- Closes the cable's exit on the underside of a cast end cap and holds a flat cable, 5 x 2.4, in place.
- Datum: the cap's underside, at the housing's end; depth is measured upward, length outward.
- Recess in the cap: 10 long, and 19.8 wide and 3 deep at the datum, with its upper corners rounded to 0.6. For the die, its roof and sides close in by 1.5 degrees toward the outer end.
- The cap's underside is flat for 8 either side of centre, then rises at 45 degrees to 1.5. For the die, it also rises by 1 degree toward the outer end.
- Cable: its lower face is at depth 3. A moulded collar, 9 wide, 3.6 high and 2.5 long, lies from 0.5 to 3 along it, with its lower face at depth 2.4.
- The cable's way in the cap, above the recess: 6.2 wide and 5.8 deep at the datum, closing in by the same 1.5 degrees. At 6.2 along, its roof is at depth 5.64.
- Two M2 threads, 10 apart, at 6.2 along.
- A 50 N tug on the cable must end at the collar, not at the plug inside.
- Nothing may stand below the cap, which can lie on a flat surface.
- 50,000 a year.

The part is small, needs no great strength and must not cut the cable's jacket, so it is moulded in PA6. It fills the recess at 19 x 9.8 mm, is 2.8 mm thick at the housing's end, and sits 0.2 mm inside the cap's surface there. At the outer end, where the cap's underside has risen with its draft, 0.03 mm of this is left. Its lower edges are bevelled at 45 degrees to continue the cap's outline.

A cut 0.6 mm deep and 9.4 mm wide makes room for the lower side of the collar. The step at its end stands in the collar's way and helps the cap take a tug.

Between the screws a rib reaches 0.6 mm into the cable's place. The cable first rises 0.24 mm to the roof of its way, so the rib presses 0.36 mm into it, 15% of its thickness. It stops the cable from shifting and has sloped flanks so that it presses without cutting. It is 4 mm long across the cable, narrower than the jacket.

Two countersunk M2 holes keep the screw heads out of the way. The upper face slopes by 1.5 degrees to match the recess's roof. Three of its edges are rounded to 0.5 mm. Left sharp, the two short ones, along the cable, would foul the recess's rounded corners by up to 0.05 mm, and the outer one, over which the cable bends down, could cut its jacket.

The model, in FreeCAD:

```python
"""Cable retainer. z = 0 is its outer face, at depth 0.2. y runs outward along the cable, and y = 0 is 5 from the housing's end. Its back slopes with the cap's draft."""

import FreeCAD as App
import Part
from FreeCAD import Vector

GROOVE_FROM = 8
GROOVE_DEPTH = 1.5
CABLE_W, CABLE_T = 5, 2.4
JACKET_FROM, COLLAR_L, COLLAR_W, COLLAR_H, COLLAR_PLAY = 0.5, 2.5, 9, 3.6, 0.2
RETAINER_L, RETAINER_T, RETAINER_W, RETAINER_SCREW_GAP, RETAINER_SCREW_AT = 10, 3, 19, 10, 6.2
RETAINER_RIB = 0.6
RETAINER_SUNK = 0.2
SEAT_DRAFT = 1.5
EDGE_R = 0.5  # clears the recess's rounded corners, and eases the cable's bend
CABLE_Z = RETAINER_T + CABLE_T / 2
CLEARANCE = {2: 2.4, 3: 3.4, 4: 4.5}


def both_sides(points):
    return points + [(-u, v) for u, v in reversed(points)]


def countersink_d(size):
    return 2.24 * size  # ISO 10642


def prism(points, direction):
    return Part.Face(Part.makePolygon(points + points[:1])).extrude(direction)


length, thick = RETAINER_L - RETAINER_SUNK, RETAINER_T - RETAINER_SUNK
back = App.Placement(Vector(0, -RETAINER_L / 2, thick), App.Rotation(Vector(1, 0, 0), -SEAT_DRAFT))
screws = RETAINER_SCREW_AT - RETAINER_L / 2

outline = both_sides([(GROOVE_FROM, 0), (RETAINER_W / 2, GROOVE_DEPTH), (RETAINER_W / 2, RETAINER_T)])
retainer = prism([Vector(x, -length / 2, z) for x, z in outline], Vector(0, length, 0))
above = Part.makeBox(2 * RETAINER_W, 4 * RETAINER_L, RETAINER_T, Vector(-RETAINER_W, -2 * RETAINER_L, 0))
retainer = retainer.cut(above.transformed(back.toMatrix()))

top = max(retainer.Faces, key=lambda f: f.CenterOfMass.z)
edges = sorted(top.Edges, key=lambda e: e.CenterOfMass.y)[1:]  # all but the edge at the housing
retainer = retainer.makeFillet(EDGE_R, edges)

rib_w, rib_h = CABLE_W - 1, RETAINER_RIB + 0.4
section = both_sides([(1.5, 0), (1.5 - rib_h, rib_h)])  # 45 degree flanks
rib = prism([Vector(-rib_w / 2, screws + y, thick - 0.4 + z) for y, z in section], Vector(rib_w, 0, 0))
retainer = retainer.fuse(rib).removeSplitter()

collar_w = COLLAR_W + 2 * COLLAR_PLAY
collar_end = JACKET_FROM + COLLAR_L - RETAINER_L / 2
retainer = retainer.cut(Part.makeBox(
    collar_w, RETAINER_L, COLLAR_H,
    Vector(-collar_w / 2, collar_end - RETAINER_L, CABLE_Z - COLLAR_H / 2 - RETAINER_SUNK)))

hole_r, sink_r = CLEARANCE[2] / 2, countersink_d(2) / 2
for u in (-1, 1):
    at = Vector(u * RETAINER_SCREW_GAP / 2, screws, 0)
    retainer = retainer.cut(Part.makeCylinder(hole_r, RETAINER_T, at))
    retainer = retainer.cut(Part.makeCone(sink_r, hole_r, sink_r - hole_r, at))

result = retainer
Part.show(result)
```
